The site's cable enters an instrument housing through a rubber bush. This part squeezes the bush so that it grips and seals the cable.

- Entry: M20 x 1.5, tapped 13 mm deep from its face, with the hole 18 mm deep.
- At the bottom lies the bush, 18.5 mm across and 11 mm long, and on it a steel washer 12 x 18 x 1.
- Cable: 6 to 8.5 mm across, fed through this part.
- Tightened with a spanner on site. The entry's face is 29.5 mm across.
- IP65, -20 to 45 °C, in an aluminium housing.
- 2,000 a year.

The screw has to reach the washer with enough thread engaged, then keep travelling as the rubber closes. The washer's top lies 6 mm down, so contact comes after four turns. From there the 13 mm tapped depth leaves about 7 mm of travel, and the 15 mm shank keeps the head off the housing throughout.

It is turned from 22 mm hexagon brass and nickel plated. The bar's flats make the 6.5 mm head, and their corners stay inside the 29.5 mm face.

The bore is 9.5 mm, half a millimetre clear round the thickest cable, and its outer mouth is countersunk so that a bent cable meets no sharp edge. A 1 mm chamfer starts the thread and brings the end down to 18 mm, the washer's own diameter. Under the head, a neck 17.7 mm across gives the threading tool somewhere to run out.

CAD program (build123d, mm):

```python
"""Gland screw."""

from math import radians, tan
from build123d import *

FINE_PITCH = 1.5
ENTRY_TAP = (20, FINE_PITCH, 13, 18)  # cable entries M20 x 1.5, EN 60423
GLAND_AF = 22
GLAND_HEAD = 6.5
GLAND_L = 15
GLAND_BORE = 9.5
GLAND_NECK_D = 17.7
GLAND_NECK_L = 2.65


def lean(length, angle):
    return length * tan(radians(angle))


def section(*corners):
    """Half section of a round piece from corners (diameter, z), or (diameter, z, radius) where rounded."""
    with BuildSketch(Plane.XZ, mode=Mode.PRIVATE) as half:
        with BuildLine():
            Polyline([(c[0] / 2, c[1]) for c in corners], close=True)
        make_face()
        for d, z, radius in (c for c in corners if len(c) == 3):
            fillet(half.vertices().sort_by_distance((d / 2, z, 0))[0], radius)
    return half.sketch


def hexagon(af, height):
    """A length of hexagon bar, its corners chamfered at 30 degrees."""
    drop = lean(0.1 * af, 30)
    with BuildPart(mode=Mode.PRIVATE) as bar:
        with BuildSketch():
            RegularPolygon(af / 2, 6, major_radius=False)
        extrude(amount=height)
        revolve(section((0, 0), (af - 0.5, 0), (1.2 * af - 0.5, drop), (1.2 * af - 0.5, height - drop), (af - 0.5, height), (0, height)), mode=Mode.INTERSECT)
    return bar.part


thread = ENTRY_TAP[0]
with BuildPart() as screw:
    add(hexagon(GLAND_AF, GLAND_HEAD))
    revolve(section((0, 0), (GLAND_NECK_D, 0), (GLAND_NECK_D, -GLAND_NECK_L), (thread, -GLAND_NECK_L), (thread, -GLAND_L), (0, -GLAND_L)))
    chamfer(screw.edges().sort_by(Axis.Z)[0], 1)
    with Locations((0, 0, GLAND_HEAD)):
        CounterSinkHole(GLAND_BORE / 2, GLAND_BORE / 2 + 1, counter_sink_angle=90)

result = screw.part
```
